This crank swings a drone's landing leg and holds it down on landing. Datum: the shaft axis and the link's mid-plane, z toward the servo.

- Link: 5.8 mm thick, on a 5 x 16 mm dowel 19.5 mm from the axis. It pushes with 1,540 N on landing. It is shaped to pass round a 12 mm shaft in its own plane.
- Bearings: two bushes of 12 mm bore, 7 mm long, one from z = 8.1 with a 20 mm thrust flange facing the link, the other ending at z = 30.1.
- Servo: 25-tooth spline, 5.9 mm, its end at z = 27.2, teeth to z = 30.9, up to 1.2 N m. An M3 screw with a 7 mm washer goes into its end from the link's side.
- Stop: a 5.5 mm round head, centred 7.75 mm beside the dowel, 180 N.
- Turns through 185°. 300 a year.

The landing load hangs outside the bearings, so bending of the shaft decides. From the link to the middle of the first bush is 11.6 mm: 1,540 N gives 17.9 N m. An 11.97 mm journal with a 7.5 mm bore has a section modulus of 142 mm³, so 125 MPa. That suits 7075-T6.

Two 5 mm webs, 6 mm apart, hold the dowel in double shear at 39 MPa. The journal runs through both, since the link leaves room for it.

The 7.5 mm bore admits the washer and screw from the link's end. It stops 3.5 mm short of the far end, and that last length carries the broached spline.

A 20 mm disc on the web runs against the bush's flange. The web's end has a 5 mm radius, which touches the stop's head exactly when the crank is home.

Journal and fork are turned in one chucking, which keeps them concentric. The webs are then milled.

The model, in build123d:

```python
"""Servo crank. A forked crank on a long journal; z runs toward the servo from the inner face of the web on that side, 3 mm above the link's mid-plane."""

from build123d import *

PLAY = 0.1  # along the shaft, between the web and the bush's flange
CLOSE_PLAY = 0.03
PUSH_FIT = 0.02
LEAD_IN = 0.3
CRANK = 19.5
LINK_Y = 19
FORK_GAP = 6
LINK_PIN_D = 5
LINK_PIN_L = 16
LINK_PIN_SEAT = LINK_PIN_D - PUSH_FIT
CRANK_Y, CRANK_T, CRANK_R, CRANK_HUB_L, CRANK_BORE = LINK_Y + FORK_GAP, 5, 5, 27.7, 7.5
BUSH_BORE = 12
BUSH_FLANGE = 20
BUSH_WALL = 1
RETRACT_T = 6
DRIVE_Y = CRANK_Y + CRANK_T + PLAY + BUSH_WALL
SERVO_EAR_T = 2.5
SERVO_SPACER = 25
SPLINE_D = 5.9
SPLINE_ROOT = 5.4
SPLINE_TEETH = 25
SPLINE_TOP = 15.4
SERVO_Y = DRIVE_Y + RETRACT_T + SERVO_SPACER + SERVO_EAR_T
HORN_Y = SERVO_Y - SPLINE_TOP
UP, DOWN = (0, 0, 1), (0, 0, -1)
ON_FLOOR = (Align.CENTER, Align.CENTER, Align.MIN)


def facing(at, way):
    """A place whose z axis points along way."""
    return Plane(origin=at, z_dir=way).location


def drilled(at, way, d, depth):
    with Locations(facing(at, way)):
        Cylinder(d / 2, depth, align=ON_FLOOR, mode=Mode.SUBTRACT)


def spline_points(over=0):
    return [tuple(Vector(((SPLINE_ROOT, SPLINE_D)[i % 2] + over) / 2, 0).rotate(Axis.Z, 180 * i / SPLINE_TEETH))[:2] for i in range(2 * SPLINE_TEETH)]


back = FORK_GAP + CRANK_T
with BuildPart() as crank:
    with BuildSketch() as web:
        Circle(BUSH_FLANGE / 2)
        with Locations((CRANK / 2, 0)):
            SlotCenterToCenter(CRANK, 2 * CRANK_R)
        fillet([v for v in web.vertices() if 1 < v.X < CRANK - 1], 3.2)
    extrude(amount=CRANK_T)
    extrude(Pos(0, 0, -back) * web.sketch, CRANK_T)
    with Locations((0, 0, -back)):
        Cylinder((BUSH_BORE - CLOSE_PLAY) / 2, back + CRANK_HUB_L, align=ON_FLOOR)
    chamfer(crank.edges().sort_by(Axis.Z)[-1], LEAD_IN)
    with BuildSketch():
        Polygon(*spline_points(CLOSE_PLAY), align=None)
    extrude(amount=CRANK_HUB_L, mode=Mode.SUBTRACT)
    drilled((0, 0, -back), UP, CRANK_BORE, back + HORN_Y - CRANK_Y)  # for the horn screw and its washer
    drilled((CRANK, 0, CRANK_T), DOWN, LINK_PIN_SEAT, LINK_PIN_L)

result = crank.part
```
